- One of two grip bands side by side on each driven wheel of a 15.8 kg robotic mower.
- Datum: the wheel's axis and a plane square to it, 20.5 mm from the middle of the wheel on this band's side. "Outward" is away from the other band.
- Rolling radius: 145 mm. The other band's datum plane is 41 mm away.
- The hub offers a clamping gap from 7 to 12.2 mm outward of the plane. It is bounded inside by a rim of 91.5 mm radius and crossed by eight 8.5 mm posts on a 102 mm radius. Its face at 7 mm is only the drum's edge, from 110.4 to 112.6 mm in radius; its face at 12.2 mm is a ring's rim, from 112.4 to 115 mm in radius, and a 14 mm boss over each post.
- The hub's drum, 113 mm in radius, lies under the band.
- Load: up to 88 N on one band; 15 N m peak per wheel, shared by two.
- Wet grass, soil, sun, slopes of 40%.
- 8,000 a year.

Grip on wet grass and a firm hold on the hub are the two demands. EPDM stands sun and water, and compression moulding gives lugs and flange in one piece.

The running band is 35.75 mm wide and stops 3.25 mm short of the plane between the two bands, so that they don't rub. Each edge has 22 pockets, 7 mm deep at the crown and staggered by half a pitch, so one side's lugs bite between the other's. At least 4.5 mm of rubber stays under them.

A curved neck joins the band to a flat flange and leaves air over the drum, so the band can give over stones. The flange is 6 mm thick in a 5.2 mm gap. The drum's edge and the ring's rim overlap by only 0.2 mm in radius, so the extra 0.8 mm mostly bends the flange over that edge and clamps it little; the posts have to carry the torque. Its eight 9.6 mm holes fit over the posts, which stop it creeping round: half of 15 N m at 102 mm is 74 N over eight posts.

The model, in FreeCAD:

```python
"""Tread."""

import math
import FreeCAD as App
import Part
from FreeCAD import Vector

WHEEL_R = 145
BAND_WIDTH, BAND_Z, TREAD_GROOVE, LUGS, LUG_DEPTH = 37, 20.5, 6.5, 22, 7
LUG_PITCH = 360 / LUGS
LUG_POCKET = [(-15, 20, 0), (-8.5, 2.5, 6), (8.5, 2.5, 6), (15, 20, 0)]
WHEEL_SCREWS = 8
RING_SCREW_R = 102

ORIGIN, Z_AXIS = Vector(0, 0, 0), Vector(0, 0, 1)
XZ = App.Rotation(Vector(1, 0, 0), 90)
YZ = App.Rotation(Vector(1, 1, 1), 120)


def bends_of(plan, inset=0.0):
    """Each corner (x, y, radius) of a plan that is drawn in by inset: its place, its radius, the ways in and out, and the angle between them."""
    points = [Vector(x, y, 0) for x, y, r in plan]
    way = math.copysign(1, sum(a.cross(b).z for a, b in zip(points, points[1:] + points[:1])))
    for before, here, after, corner in zip(points[-1:] + points, points, points[1:] + points[:1], plan):
        u, v = (here - before).normalize(), (after - here).normalize()
        angle = math.atan2(u.cross(v).z, u.dot(v))
        r = max(corner[2] - math.copysign(1, angle) * way * inset, 0.4) if corner[2] else 0
        yield here + Vector(-u.y - v.y, u.x + v.x, 0) * (way * inset / (1 + u.dot(v))), r, u, v, angle


def outline(plan, inset=0.0):
    """The wire around a plan."""
    turns = []
    for here, r, u, v, angle in bends_of(plan, inset):
        reach = r * math.tan(abs(angle) / 2)
        middle = here + (v - u).normalize() * (r / math.cos(angle / 2) - r) if r else None
        turns.append((here - u * reach, middle, here + v * reach))
    edges = []
    for (start, middle, end), following in zip(turns, turns[1:] + turns[:1]):
        if middle is not None:
            edges.append(Part.Arc(start, middle, end).toShape())
        edges.append(Part.LineSegment(end, following[0]).toShape())
    return Part.Wire(edges)


def block(plan, z0, z1, draft, on):
    """A prism on a plan that narrows by its draft from z0 to z1; a negative draft widens it."""
    drawn_in = abs(z1 - z0) * math.tan(math.radians(draft))
    wires = []
    for z, inset in ((z0, 0.0), (z1, drawn_in)):
        wire = outline(plan, inset)
        wire.Placement = App.Placement(on.multVec(Vector(0, 0, z)), on)
        wires.append(wire)
    return Part.makeLoft(wires, True, True)


def turned(profile):
    """Revolves an (r, z) profile about z."""
    wire = outline(profile)
    wire.Placement = App.Placement(ORIGIN, XZ)
    return Part.Face(wire).revolve(ORIGIN, Z_AXIS, 360)


half, inner = BAND_WIDTH / 2, TREAD_GROOVE / 2 - BAND_Z
tread = turned([(WHEEL_R, 0, 0), (WHEEL_R - 0.7, half, 1), (129, half, 2), (122, 6, 4), (116, 13, 1.5), (92.2, 13, 0), (92.2, 7, 0), (114, 7, 0), (121, 0, 6), (132.5, 7, 2.8), (133.5, inner, 0), (WHEEL_R - 0.7, inner, 1)])

cuts = []
for way in (1, -1):
    pocket = block([(y, way * z, r) for y, z, r in LUG_POCKET], WHEEL_R - LUG_DEPTH, WHEEL_R + 1, draft=-6, on=YZ)
    for i in range(LUGS):
        cuts.append(pocket.rotated(ORIGIN, Z_AXIS, (i + way / 4) * LUG_PITCH))

bore = Part.makeCylinder(9.6 / 2, half, Vector(RING_SCREW_R, 0, 0))
for i in range(WHEEL_SCREWS):
    cuts.append(bore.rotated(ORIGIN, Z_AXIS, i * 360 / WHEEL_SCREWS))

result = tread.cut(cuts)
Part.show(result)
```
